A robot's upper arm swings in its shoulder between a gear on one side and a ball bearing on the other. This part carries the bearing and comes off, so that the arm can be put in. 800 a year.

Datum: the swing axis, on the shoulder's mounting face; x runs down the shoulder, z outward.
- Bearing: 80 × 100 × 10 mm, from z = 1 to 11; its outer ring must be free to slide.
- Shoulder: six M6 threads on a 108 mm circle about (150, 0), at −155°, −55°, 50°, 85°, 125° and 165°, and two 6 mm pins on that circle, 5.5 mm proud: a round one at −175°, and a diamond pin with lands 1 mm wide at −80°.
- A 17 mm harness comes out through the bearing and goes back in near (150, 0). Its clamp needs an M4 thread at (132, −37), z = 14.
- Cover: seats at z = 30 on two lobes of 73.5 mm radius, 150 mm apart; M4 screws at x = 0 and 150, y = ±66.5.
- Load: up to 5.5 kN across the bearing. Dry, indoors.

The bearing hangs 150 mm from the middle of the screws, so the part has to be stiff in its own plane. I make it a tray: a 7 mm floor with a rim up to the cover. This suits a sand casting in A356, open to one side and without a core.

The bearing seat is bored to 100 mm, 11.5 mm deep, from the mounting face, so seat and face are true to each other. A lip stays behind it. At 5.5 kN the ring presses on its seat with 5,500 / (100 × 10) = 5.5 MPa.

At the screws the same force makes up to 5.5 × 0.15 = 0.83 kN m. Friction of six M6 at 10 kN each holds 6 × 10 × 0.15 × 0.054 = 0.49 kN m. As the screws also bear the force itself, they hold about 3 kN of it, and the pins get the other 2.5. Taken about the round pin, 96 mm from the swing axis and 80 mm from the diamond pin, that puts 2.5 × 96 / 80 = 3 kN on the diamond pin. Its land, 1 mm wide and 5 mm long in the hole, would press with 600 MPa, and A356-T6 yields at about 200: the pin would dig in and the part shift under the full load. So I ask the shoulder's designer for two round pins in these places, hardened, with heads ground to 5.98 mm, and for their holes to be spaced to ±0.01 mm, as mine are. In my 6 mm H7 holes the heads have at least 0.02 mm of play, as much as the two spacings can differ. The harder pressed pin, at −175°, gets up to 5.4 kN and bears on its hole with 5,400 / (6 × 5) = 180 MPa. Above 3 kN the part can slip by the pins' play, about 0.05 mm either way at the bearing, before they hold it. Below the bearing, an opening two lobes long lets the harness turn back into the shoulder. Posts in the tray carry the clamp and the cover's screws.

The part in build123d (millimetres):

```python
"""Shoulder side arm. Here z counts from the middle of the shoulder: the mounting face is at z = 72."""

import math
from collections import namedtuple
from build123d import *

def polar(r, degrees, centre=(0, 0)):
    return centre[0] + r * math.cos(math.radians(degrees)), centre[1] + r * math.sin(math.radians(degrees))


def grid(xs, ys):
    return [(x, y) for x in xs for y in ys]


DRAFT = 0.02  # 1.15 degrees, outside
POCKET_DRAFT = 0.04  # 2.3 degrees, in pockets
STOCK = 2  # on faces that are machined
RIM_WALL = 5  # round the pocket under the cover
J2_LOBES = 150
J2_LOBE_R = 73.5
J2_WAIST = 60
J2_CHEEK = 72
J2_RIM = 102
ARM_HALF = 70
J3_LOBES = 157
J3_LOBE_R = (59, 60.5)
J3_WAIST = 55
J3_CHEEK = ARM_HALF
J3_RIM = 91
Belt = namedtuple("Belt", "long wide pitch small large at")  # teeth on the motor and on the gear; at: where the pulleys begin, along the joint
BELTS = {1: Belt(580, 20, 5, 44, 66, -181), 2: Belt(485, 14, 5, 30, 45, 98.5), 3: Belt(480, 10, 5, 28, 35, 90.5),
         4: Belt(243, 6, 3, 34, 52, 28.4), 5: Belt(330, 6, 3, 30, 30, 43.4), 6: Belt(339, 6, 3, 30, 30, 43.4)}
BEARINGS = {"684": (4, 9, 4), "688": (8, 16, 5), "6900": (10, 22, 6), "6001": (12, 28, 8), "6002": (15, 32, 9), "6003": (17, 35, 10),
            "6806": (30, 42, 7), "6808": (40, 52, 7), "6810": (50, 65, 7), "6812": (60, 78, 10), "6816": (80, 100, 10)}  # sealed, with C3 clearance for their press fits
TIGHT = 0.01
SLIP = 0.03
WARM_FIT, TIGHTEST = 0.0005, 0.03  # of a steel ring's diameter, but no more than N7 gives: pressed so tight, it still holds when its aluminium seat is 40 to 50 K warmer


def lobes(span, r0, r1, waist, hollow):
    """Two round lobes, span apart along x, and the waist between them."""
    return [(0, 0, r0), (span / 2, -waist - hollow, -hollow), (span, 0, r1), (span / 2, waist + hollow, -hollow)]


def outline_arcs(circles, grow=0.0, least=0.6):
    """The arcs (start, middle, end, centre, radius) of a band laid counter-clockwise round circles (x, y, r), grown by so much all round."""
    normals = [math.degrees(math.atan2(b[1] - a[1], b[0] - a[0]) - math.acos((a[2] - b[2]) / math.dist(a[:2], b[:2])))
               for a, b in zip(circles, (*circles[1:], circles[0]))]
    arcs = []
    for (x, y, r), enter, leave in zip(circles, (normals[-1], *normals), normals):
        sweep = (leave - enter) % 360 if r > 0 else -((enter - leave) % 360)
        size = math.copysign(max((r + grow) * math.copysign(1, r), least), r)
        centre = polar((r + grow - size) / math.cos(math.radians(sweep / 2)), enter + sweep / 2, (x, y)) if abs(size - r - grow) > 1e-9 else (x, y)
        arcs.append((*[polar(size, enter + sweep * f, centre) for f in (0, 0.5, 1)], centre, size or r))
    return arcs


def outline(circles, grow=0.0, least=0.6):
    """The face inside that band."""
    if len(circles) == 1:
        (x, y, r), = circles
        return Face(Wire.make_circle(r + grow, Plane((x, y, 0))))
    arcs, edges = outline_arcs(circles, grow, least), []
    for arc, following in zip(arcs, (*arcs[1:], arcs[0])):
        edges += [Edge.make_three_point_arc(*arc[:3]), Edge.make_line(arc[2], following[0])]
    return Face(Wire(edges))


def prism(circles, plane, *levels, edge=0):
    """An outline carried through levels (height, growth) over a plane; edge rounds the last level's rim."""
    solid = Solid.make_loft([plane.offset(z) * outline(circles, grow).outer_wire() for z, grow in levels], ruled=True)
    return solid.fillet(edge, solid.faces().sort_by(Axis(plane.origin, plane.z_dir * (levels[-1][0] - levels[0][0])))[-1].edges()) if edge else solid


def straight(circles, plane, z0, z1, grow=0.0):
    return Solid.extrude(plane.offset(z0) * outline(circles, grow), plane.z_dir * (z1 - z0))


def drafted(circles, plane, z0, z1, grow=0.0, draft=DRAFT, edge=0):
    """Widest at z0, and narrowing toward z1."""
    return prism(circles, plane, (z0, grow), (z1, grow - draft * abs(z1 - z0)), edge=edge)


def turned(points, plane=Plane.XY):
    """A section (r, z) revolved about the plane's z."""
    section = Face(Wire.make_polygon([plane.from_local_coords((r, 0, z)) for r, z in points]))
    return Solid.revolve(section, 360, Axis(plane.origin, plane.z_dir))


def brick(x0, x1, y0, y1, z0, z1, plane=Plane.XY):
    return Solid.make_box(abs(x1 - x0), abs(y1 - y0), abs(z1 - z0), Plane(plane.from_local_coords((min(x0, x1), min(y0, y1), min(z0, z1))), plane.x_dir, plane.z_dir))


def shifted(plane, x=0, y=0, z=0, turn=0):
    """A plane moved along its own axes, and turned about its normal."""
    return Plane(plane.location * Pos(x, y, z) * Rot(0, 0, turn))


def flipped(plane):
    return Plane(plane.origin, plane.x_dir, -plane.z_dir)


def seen_on(plane, source, points):
    """Points of the source plane, in the coordinates of another."""
    return [tuple(plane.to_local_coords(source.from_local_coords(p)))[:2] for p in points]


DOWNWARD = flipped(Plane.XY)
Cut = namedtuple("Cut", "kind name plane at d depth more pitch", defaults=(None,))
PITCH = {2.5: 0.45, 3: 0.5, 4: 0.7, 5: 0.8, 6: 1.0, 8: 1.25, 10: 1.5, 12: 1.75}
CLEARANCE = {2.5: 2.9, 3: 3.4, 4: 4.5, 5: 5.5, 6: 6.6, 8: 9, 12: 13.5}
LEAD_IN, BORING_HEAD = 0.5, 100
POINT = 0.5 / math.tan(math.radians(70))  # a 140 degree drill's point, for each mm of diameter


def face(name, plane, within=None, high=8, cutter=20):
    """The plane is milled flat: all over, or within an outline."""
    return Cut("face", name, plane, within, cutter, high, None)


def bore(name, plane, d, depth, at=(0, 0), fit=True):
    """A round seat with a flat floor. A fit is H7, and has a lead-in."""
    return Cut("bore", name, plane, [at], d, depth, fit)


def drilled(name, plane, at, d, depth):
    return Cut("drill", name, plane, at, d, depth, None)


def reamed(name, plane, at, d, depth):
    return Cut("ream", name, plane, at, d, depth, None)


def tapped(name, plane, at, m, depth, through=False, fine=None):
    pitch = fine or PITCH[m]
    return Cut("tap", name, plane, at, m, depth + (2 * pitch + 0.2) * through, depth, pitch)


def spotted(name, plane, at, d, high):
    """Flat seats for screw heads, on the plane."""
    return Cut("spot", name, plane, at, d, high, None)


def pilot(cut):
    """Diameter and full depth of the drill that goes before a tap or a reamer."""
    if cut.kind == "tap":
        return round((cut.d - cut.pitch) * 20) / 20, cut.depth + 1.5 * cut.pitch + 0.3
    return (cut.d - 0.2, cut.depth + 0.7) if cut.kind == "ream" else (cut.d, cut.depth)


def removed(cut):
    """The solids that a feature takes away."""
    r, depth = cut.d / 2, cut.depth
    if cut.kind == "face":
        return [straight(cut.at, cut.plane, 0, depth) if cut.at else brick(-700, 700, -700, 700, 0, depth, cut.plane)]
    if cut.kind == "journal":
        section = [(r, 0), (cut.more / 2, 0), (cut.more / 2, depth + 4), (r - LEAD_IN, depth + 4), (r - LEAD_IN, depth), (r, depth - LEAD_IN)]
    elif cut.kind == "lead-in":
        section = [(0, -2 * depth), (r - depth, -2 * depth), (r + depth, 0), (0, 0)]
    elif cut.kind in ("bore", "line bore"):
        section = [(0, -depth), (r, -depth), *([(r, -LEAD_IN), (r + LEAD_IN, 0)] if cut.more else [(r, 0)]), (0, 0)]
    elif cut.kind == "undercut":
        section = [(0, -depth - cut.more), (r, -depth - cut.more), (r, -depth), (0, -depth)]
    elif cut.kind == "spot":
        section = [(0, 0), (r, 0), (r, depth), (0, depth)]
    else:
        d, deep = pilot(cut)
        section = [(0, -deep - POINT * d), (d / 2, -deep), *([(d / 2, -depth), (r, -depth)] if d < cut.d else []), (r, 0.5), (0, 0.5)]
    tool = turned(section)
    return [tool.moved(cut.plane.location * Pos(x, y)) for x, y in cut.at]


def machine(cuts):
    """Cuts the part being built: faces and seats one by one, then each group of holes."""
    for cut in cuts:
        add(removed(cut), mode=Mode.SUBTRACT, clean=False)


def centres(j):
    """How far a belt sets its two pulleys apart."""
    belt = BELTS[j]
    free = belt.long - belt.pitch * (belt.small + belt.large) / 2
    return (free + math.sqrt(free ** 2 - 2 * (belt.pitch * (belt.large - belt.small) / math.pi) ** 2)) / 4


J2_OUTLINE = lobes(J2_LOBES, J2_LOBE_R, J2_LOBE_R, J2_WAIST, 75)
J3_OUTLINE = [*lobes(J3_LOBES, *J3_LOBE_R, J3_WAIST, 400)[:3], (116, -86, 150), (32, 158, -100)]  # its rear edge is the fuller one


def cheek(shape, plane, inner, rim):
    """A link's cheek or side arm, from its inner face out to the rim that carries the cover."""
    return drafted(shape, plane, inner, rim + STOCK, DRAFT * (rim - inner))


def handed(circles, side):
    """An outline of the belt side, as it is seen from that side."""
    return circles if side < 0 else [(x, -y, r) for x, y, r in circles[::-1]]


J2_COVER_SCREWS = grid((0, J2_LOBES), (-66.5, 66.5))
J3_COVER_SCREWS = [(3, -51.5), (-3, 51.5), (146, -53), (146, 55.5)]
COVER_SCREW_DEEP = 8.6


def seat_of(bearing, sliding=False):
    """Of a shaft's two bearings one may have to slide in its seat, so that heat and tolerances don't jam them."""
    outside = BEARINGS[bearing][1]
    return min(outside + SLIP / 2, BORING_HEAD) if sliding else outside - min(max(TIGHT, round(WARM_FIT * outside, 2)), TIGHTEST)


def belt_pocket(shape, plane, floor, rim, screws, bosses=()):
    """The room under a side cover, less the posts of the cover's screws and other bosses (x, y, r, top)."""
    with BuildPart() as pocket:
        add(drafted(shape, plane, rim + STOCK + 1, floor, -RIM_WALL + 0.3, POCKET_DRAFT, edge=2))
        for x, y, r, top in [*[(x, y, 5.8, rim + STOCK + 2) for x, y in screws], *bosses]:
            add(drafted([(x, y, r)], plane, top, floor - 1, draft=-POCKET_DRAFT), mode=Mode.SUBTRACT)
    return pocket.part


POST_R, POST_STOCK = 5.5, 1.5


def screw_seat(name, plane):
    return [spotted(f"{name} seat", plane, [(0, 0)], 14, 2 * POST_STOCK), tapped(f"{name} screw", plane, [(0, 0)], 4, 8.5)]


ARM_SCREWS = {2: [polar(54, a, (J2_LOBES, 0)) for a in (-155, 165, 125, 85, 50, -55)], 3: [polar(39, a, (centres(3), 0)) for a in (148, 98, 58, -42, -82, -132)]}  # on the cable side
ARM_DOWELS = {2: [polar(54, a, (J2_LOBES, 0)) for a in (-175, -80)], 3: [polar(39, a, (centres(3), 0)) for a in (123, -107)]}  # at J2 both pins are to be round and share the load: their holes are H7, and spaced to 0.01 either way
ARM_OPENING = {2: [(J2_LOBES, 0, 33), (J2_LOBES + 42, 0, 23)], 3: [(centres(3) - 10, 0, 23), (centres(3) + 25, 3, 21)]}
SideArm = namedtuple("SideArm", "shape inner rim bearing m cover_screws clip")
SIDE_ARMS = {2: SideArm(J2_OUTLINE, J2_CHEEK, J2_RIM, "6816", 6, J2_COVER_SCREWS, shifted(Plane.XY, 132, -37, 86, 189)),
             3: SideArm(handed(J3_OUTLINE, 1), J3_CHEEK, J3_RIM, "6810", 5, [(x, -y) for x, y in J3_COVER_SCREWS], shifted(Plane.XY, 112, -32, 82, 188))}
ARM_FLOOR = 7


def side_arm_casting(j):
    arm = SIDE_ARMS[j]
    _, outside, wide = BEARINGS[arm.bearing]
    floor = arm.inner + ARM_FLOOR
    bosses = [(0, 0, outside / 2 + 6, arm.inner + wide + 3.5), (arm.clip.origin.X, arm.clip.origin.Y, POST_R, arm.clip.origin.Z + POST_STOCK), *[(*at, 5, floor + 3) for at in ARM_DOWELS[j]]]
    with BuildPart() as casting:
        add(cheek(arm.shape, Plane.XY, arm.inner - STOCK, arm.rim))
        add(belt_pocket(arm.shape, Plane.XY, floor, arm.rim, arm.cover_screws, bosses), mode=Mode.SUBTRACT)
        for opening in (ARM_OPENING[j], [(0, 0, outside / 2 - 4)]):
            add(drafted(opening, Plane.XY, arm.inner - STOCK - 1, arm.rim, draft=-POCKET_DRAFT), mode=Mode.SUBTRACT)
    return casting.part


def side_arm_cuts(j):
    arm = SIDE_ARMS[j]
    inner, seat = DOWNWARD.offset(-arm.inner), Plane.XY.offset(arm.inner + ARM_FLOOR - 1)
    return [face("inner face", inner), bore("bearing seat", inner, seat_of(arm.bearing, sliding=True), BEARINGS[arm.bearing][2] + 1.5), reamed("dowels", inner, seen_on(inner, Plane.XY, ARM_DOWELS[j]), arm.m, 6),
            face("cover rim", Plane.XY.offset(arm.rim)), spotted("screw seats", seat, ARM_SCREWS[j], 2 * arm.m, 3), drilled("screws", seat, ARM_SCREWS[j], CLEARANCE[arm.m], ARM_FLOOR),
            *screw_seat("clip", arm.clip), tapped("cover screws", Plane.XY.offset(arm.rim), arm.cover_screws, 4, COVER_SCREW_DEEP)]


with BuildPart() as arm:
    add(side_arm_casting(2))
    machine(side_arm_cuts(2))

result = arm.part
```
